Inside a drone's battery bay, four packs must be kept apart and stopped at the right depth.
- Each pack is 82 mm wide, 114 mm long and 104 mm high, and weighs 1.3 kg. Its long edges are rounded to 8 mm. Two go in from each end of the bay, side by side.
- The bay is 232 mm long and 172 mm wide between its side walls. Floor and ceiling are 3 mm plates, 114 mm apart.
- Both plates have 4.5 mm holes on the bay's centre line, 90 mm either side of its middle. Nothing may stand out beyond the plates.
- Packs warm up in flight, so air should pass between them.
- It is fitted before the ceiling goes on, and carries no weight of the drone.
- 30 a year. Low mass matters.

A cross-shaped piece does both jobs. A 5 mm spine along the bay separates left from right and leaves 83.5 mm for each 82 mm pack. A 4 mm cross wall at the middle stops the packs: 116 − 2 = 114 mm, so they end flush with the bay.

The spine fills the full 114 mm height. The cross wall is only as high as the packs, 104 mm, and ends 0.3 mm short of each side wall so that it drops in freely.

Large rounded windows, two of 96 × 94 mm in the spine and two of 50 × 85 mm in the cross wall, save mass. Those in the spine also pass air, which reaches them over the packs' rounded upper edges. Those in the cross wall would pass none if they were closed all round, because the packs' ends shut them from both sides. So they run out through the wall's top edge, 50 mm wide, and open into the 10 mm above the packs. Air gets in and out only there, as they are closed below. The packs still stop against the 19 mm of wall under each window and the 17 mm beside the spine.

Four pegs, two up and two down, locate it without screws. They are 2.5 mm long and stay inside the 3 mm plates. Sintering can miss their 180 mm spacing by 0.3%, or 0.54 mm, and with 4.1 mm pegs at both ends the 4.5 mm holes would take up only 0.4 mm. So only the upper and lower peg at one end are 4.1 mm. Those at the other end are 3.5 mm, which takes up 0.7 mm. With crossed walls and pegs at both ends, it is sintered in PA12 in one piece.

CAD program (CadQuery, mm):

```python
"""Bay divider."""

import cadquery as cq

CLEAR = {3: 3.4, 4: 4.5}  # clearance holes, ISO 273
PRINT_PLAY = 0.4  # a sintered peg under the hole that it goes into
HUB_Z = 487  # height of the drone's arms above the ground; the bay's ceiling is worked out from it
HUB_GAP = 48
HUB_T = 3
HUB_FLOOR = HUB_Z - HUB_GAP / 2
HUB_UNDER = HUB_FLOOR - HUB_T
BAY = (96, 232)  # half width, length
BAY_FLOOR = 346
BAY_H = HUB_UNDER - BAY_FLOOR
BAY_FRAME = 10
DIVIDER = (5, 4)  # spine, cross wall
DIVIDER_PEGS = (-90, 90)
THIN_PEG = 3.5  # the pegs at one end, so that the holes take up what sintering does to the spacing
PACK = (82, BAY[1] / 2 - DIVIDER[1] / 2, 104)
PACK_X = (DIVIDER[0] / 2 + BAY[0] - BAY_FRAME) / 2

spine_windows = (
    cq.Workplane("XY", origin=(0, 0, BAY_H / 2))
    .rarray(1, 114, 1, 2)
    .box(8, 96, BAY_H - 20)
    .edges("|X")
    .fillet(12)
)
cross_windows = (  # open at the wall's top edge, where air gets in
    cq.Workplane("XY", origin=(0, 0, PACK[2]))
    .rarray(2 * PACK_X, 1, 2, 1)
    .box(50, 8, 2 * (PACK[2] - 19))
    .edges("|Y")
    .fillet(24)
)

divider = (
    cq.Workplane("XY")
    .box(DIVIDER[0], BAY[1], BAY_H, centered=(True, True, False))
    .union(
        cq.Workplane("XY").box(
            2 * (BAY[0] - BAY_FRAME - 0.3), DIVIDER[1], PACK[2], centered=(True, True, False)
        )
    )
    .cut(spine_windows)
    .cut(cross_windows)
)
for z in (-2.5, BAY_H):
    for y, d in zip(DIVIDER_PEGS, (CLEAR[4] - PRINT_PLAY, THIN_PEG)):
        divider = divider.union(cq.Workplane("XY", origin=(0, y, z)).circle(d / 2).extrude(2.5))

result = divider
```
